The 12 V return of a 750 W power supply crosses a stretch of circuit board where copper tracks alone would run hot. A conductor on top of the board has to bridge it.

- Current: 62.5 A continuous; assume that the board's own copper carries none of it.
- Interface: two plated slots in a 1.6 mm board, each 2.4 × 8 mm, in one line with centres 13.5 mm apart, for wave soldering.
- Cooling air flows along the line of the slots and shouldn't be blocked.
- Below the board, an insulated steel floor lies 2.75 mm away.
- Up to 33 mm of height above the board.
- Make 200,000 a year.

Copper, 2 mm thick, stands on edge: it fits the 2.4 mm slots and shows the air only its thin side. The plate is 10 mm high, so the full current runs at 62.5 / 20 = 3.1 A/mm².

Each leg is 6.5 mm wide, which gives 62.5 / 13 = 4.8 A/mm² over its short length and leaves room in the 8 mm slot for solder. The legs are 2.8 mm deep, so 1.2 mm shows below the board for the solder to wet, still 1.55 mm off the floor's insulation.

The plate is 23 mm long and rests on the board between the legs, which sets its height without a jig. It is a flat blank with no bends, punched from strip, tumbled and tinned for the wave. The top corners are rounded 1.5 mm and the lower ones 1 mm.

The part in OpenSCAD (millimetres):

```openscad
// Busbar.

$fn = 96;

BAR = [23, 10, 2];
BAR_LEG = [6.5, 2.8];
BAR_LEG_Y = 6.75;

// z = 0 on the board: a plate on two solder legs
length = BAR[0];
high = BAR[1];
thick = BAR[2];
leg = BAR_LEG[0];
deep = BAR_LEG[1];

top_r = 1.5;
bottom_r = 1;
leg_r = 1;
eps = 0.01;

module plate() {
    hull()
        for (side = [-1, 1]) {
            translate([side * (length / 2 - top_r), high - top_r])
                circle(r = top_r);
            translate([side * (length / 2 - bottom_r), bottom_r])
                circle(r = bottom_r);
        }
}

// runs up into the plate by eps
module solder_leg() {
    hull() {
        for (side = [-1, 1])
            translate([side * (leg / 2 - leg_r), leg_r - deep])
                circle(r = leg_r);
        translate([-leg / 2, leg_r - deep])
            square([leg, deep - leg_r + eps]);
    }
}

// the profile lies in the YZ plane
rotate([90, 0, 90])
    linear_extrude(height = thick, center = true)
        union() {
            plate();
            for (y = [-BAR_LEG_Y, BAR_LEG_Y])
                translate([y, 0])
                    solder_leg();
        }
```
